The knee of a powered prosthesis turns on one shaft, which stays fixed in the shin. Distances run inward from the outer face of the inner-side cheek.

- Cheeks: 0 to 7.5 mm and 50.5 to 58 mm. They can be bored and tapped to suit.
- The thigh's hub lies between them, with two HK1012 needle bearings (10 mm bore, no inner ring) centred at 16.1 and 41.9 mm.
- The shaft goes in last, from the inner side, and must come out again.
- It may neither turn nor creep.
- Load: up to 8.4 kN across the hub, in a stumble.
- A 6 × 4 mm magnet sits on the shaft's axis, its face 4.5 mm outside the cheek. A sensor housing around it comes to 4 mm from the cheek.
- Grease inside; rain possible.
- Yearly need: five.

The needles run straight on the shaft, so its surface must be hard while its core stays tough. That calls for 16MnCr5, turned, case-hardened and ground.

Each bearing passes 4.2 kN to a cheek whose face is 8.6 mm away. That is 36 N m, or about 370 MPa in a 10 mm shaft. The core bears this.

A shaft pressed into both cheeks must not be forced through the bearings. So it has three diameters: a 9.83 mm tip, a 9.99 mm journal and a 10.03 mm root. The inner-side cheek is reamed to 10.00 mm and the far one to 9.80 mm, so root and tip each have 0.03 mm of press. Tip and root are 7 mm long and reach their press fits together. At 57.5 mm the shaft ends 0.5 mm inside the far cheek.

A flag 1.5 mm thick at the root lies on the cheek. A screw through its 3.4 mm hole stops turning and creep. A seat 1 mm deep in the flag centres the magnet and puts its face at 4.5 mm.

Bare 16MnCr5 rusts, and rain reaches the flag and, through the far cheek's bore, the end of the tip. So both are coated with water-resistant grease once the magnet is glued in, and again whenever they are found dry. A thin brush reaches the flag through the 2.5 mm between it and the sensor housing.

CAD program (FreeCAD, mm):

```python
"""Knee shaft."""

import math
import FreeCAD as App
import Part
from FreeCAD import Vector

PIN_PRESS = 0.03
PIN_CHAMFER = 0.5
MAGNET_D = 6
MAGNET_SEAT = 1
PIN_STEP = 0.2
FLAG_THICK = 1.5
FLAG_RIM = 1.5
FLAG_REACH = 3.5
FLAG_TIP_R = 2.9
KNEE_SHAFT = (10, 57.5, 7, 0.01)


def teardrop(big, small, reach):
    """The path round two circles: a big radius at the origin, and a small one further along x."""
    x = (big - small) / reach
    y = math.sqrt(1 - x ** 2)
    a, b = Vector(big * x, big * y, 0), Vector(big * x, -big * y, 0)
    c, d = Vector(reach + small * x, -small * y, 0), Vector(reach + small * x, small * y, 0)
    return Part.Wire([
        Part.Arc(a, Vector(-big, 0, 0), b).toShape(),
        Part.LineSegment(b, c).toShape(),
        Part.Arc(c, Vector(reach + small, 0, 0), d).toShape(),
        Part.LineSegment(d, a).toShape(),
    ])


def flag(pin_d):
    return teardrop(pin_d / 2 + FLAG_RIM, FLAG_TIP_R, pin_d / 2 + FLAG_REACH)


def pin_lands(pin_d, length, grip, play):
    """Diameter and ends of a pin's tip, journal and root; the flag's underside is z = 0."""
    return [
        (pin_d - PIN_STEP + PIN_PRESS, -length, grip - length),
        (pin_d - play, grip - length, -grip),
        (pin_d + PIN_PRESS, -grip, 0),
    ]


def pin_holes(pin_d):
    """The hole in the flag, and the seat of a magnet."""
    return [
        Part.makeCylinder(3.4 / 2, FLAG_THICK, Vector(pin_d / 2 + FLAG_REACH, 0, 0)),
        Part.makeCylinder((MAGNET_D + 0.1) / 2, MAGNET_SEAT, Vector(0, 0, FLAG_THICK - MAGNET_SEAT)),
    ]


pin_d, length, grip, play = KNEE_SHAFT

lands = [Part.makeCylinder(d / 2, end - start, Vector(0, 0, start)) for d, start, end in pin_lands(pin_d, length, grip, play)]
part = lands[0].multiFuse(lands[1:]).removeSplitter()
part = part.makeChamfer(PIN_CHAMFER, [e for e in part.Edges if abs(e.CenterOfMass.z + length) < 1e-4])
part = part.fuse(Part.Face(flag(pin_d)).extrude(Vector(0, 0, FLAG_THICK))).removeSplitter()
for hole in pin_holes(pin_d):
    part = part.cut(hole)

result = part.removeSplitter()
Part.show(result)
```
